This part carries one engine of a drone outboard of the arm's folding joint.

Datum: inner end of the part, with distances along its axis.

- Hinge sleeve: bore 49.74 mm, covering 0 to 41. Two vertical M5 screws from above, at 10 and 28, must lock it.
- Engine: held by two clamps, bore 49.74 mm and 12 mm wide, centred at 219 and 303. Each has an M5 locking screw from the engine's side.
- The engine leans 10° left on three arms and 10° right on the other three. One part must serve both.
- Starter guide: 29.8 mm outside, crossing the part at 261 in line with the leaning engine.
- A 5 mm hose and a 6 mm loom run inside, past the guide, to an open end beyond the outer clamp.
- Rotor thrust: 430 N at 261.
- 300 a year.

Hose, loom and guide must share the inside, so I take 50 × 2 mm 6061 tube. Drawn tube varies too much for the 49.74 mm bores. Both ends are therefore skimmed to 49.7 mm where sleeve and clamps sit.

The tube is sawn to 319 mm, 10 mm past the outer clamp. At the sleeve's mouth thrust gives 430 × 0.22 = 95 N m, or 30 MPa.

A 30 mm hole passes through both walls for the guide. It lies midway between the clamps, where only the outer clamp's share bends the tube: 215 N × 42 mm = 9 N m, about 9 MPa on the weakened section. Manoeuvres add to this, and the hole's edge needs a fatigue test.

The sleeve's screws stay upright while the tube leans with its engine. Two pairs of 5.2 mm holes, 10° to either side of the top, let the same tube lean left or right.

The model, in FreeCAD:

```python
"""Outer arm."""

import math
import FreeCAD as App
import Part
from FreeCAD import Vector

ROTOR_R = 1000
FOLD_R = 735
CANT = 10  # the rotors lean left and right in turn, for yaw control
LEAD_IN = 0.5
ISOLATOR = (42, 57)
YOKE_T = 12
GUIDE_HOLE = 30
ARM_D = 50
ARM_WALL = 2
ARM_END_D = 49.7
ARM_PAST_ROTOR = 58
OUTER_L = 45
OUTER_SOCKET = 41
LOCK_SCREWS = (14, 32)
X = Vector(1, 0, 0)
BOTH = (1, -1)


def sin(a):
    return math.sin(math.radians(a))


def cos(a):
    return math.cos(math.radians(a))


def polar(r, a):
    return r * cos(a), r * sin(a)


def bore(at, along, d, depth):
    """A drilled hole."""
    return Part.makeCylinder(d / 2, depth, Vector(*at), along)


def turned(profile):
    points = [Vector(r, 0, z) for r, z in profile]
    face = Part.Face(Part.makePolygon(points + points[:1]))
    return face.revolve(Vector(0, 0, 0), Vector(0, 0, 1), 360)


OUTER_ARM_R = FOLD_R + OUTER_L - OUTER_SOCKET
OUTER_ARM_L = ROTOR_R + ARM_PAST_ROTOR - OUTER_ARM_R
OUTER_ARM_ENDS = (OUTER_SOCKET + 1, ARM_PAST_ROTOR + ISOLATOR[0] + YOKE_T / 2 + 1)
OUTER_ARM_BORES = [*[bore((ARM_D / 2, 0, ROTOR_R + s * ISOLATOR[0] - OUTER_ARM_R), -X, 5.2, 2 * ARM_WALL) for s in BOTH],
                   *[bore((*polar(ARM_D / 2, s * CANT), FOLD_R + x - OUTER_ARM_R), Vector(*polar(-1, s * CANT), 0), 5.2, 2 * ARM_WALL) for s in BOTH for x in LOCK_SCREWS],
                   bore((ARM_D / 2, 0, ROTOR_R - OUTER_ARM_R), -X, GUIDE_HOLE, ARM_D)]


def skimmed_end(length):
    """The outside of an arm tube, from its end inward."""
    return [(ARM_END_D / 2 - LEAD_IN, 0), (ARM_END_D / 2, LEAD_IN), (ARM_END_D / 2, length), (ARM_D / 2, length + 2)]


length = OUTER_ARM_L
ends = OUTER_ARM_ENDS
bores = OUTER_ARM_BORES

inside = ARM_D / 2 - ARM_WALL
part = turned([(inside, 0), *skimmed_end(ends[0]), *[(r, length - z) for r, z in skimmed_end(ends[1])[::-1]], (inside, length)])

result = part.cut(bores)
Part.show(result)
```
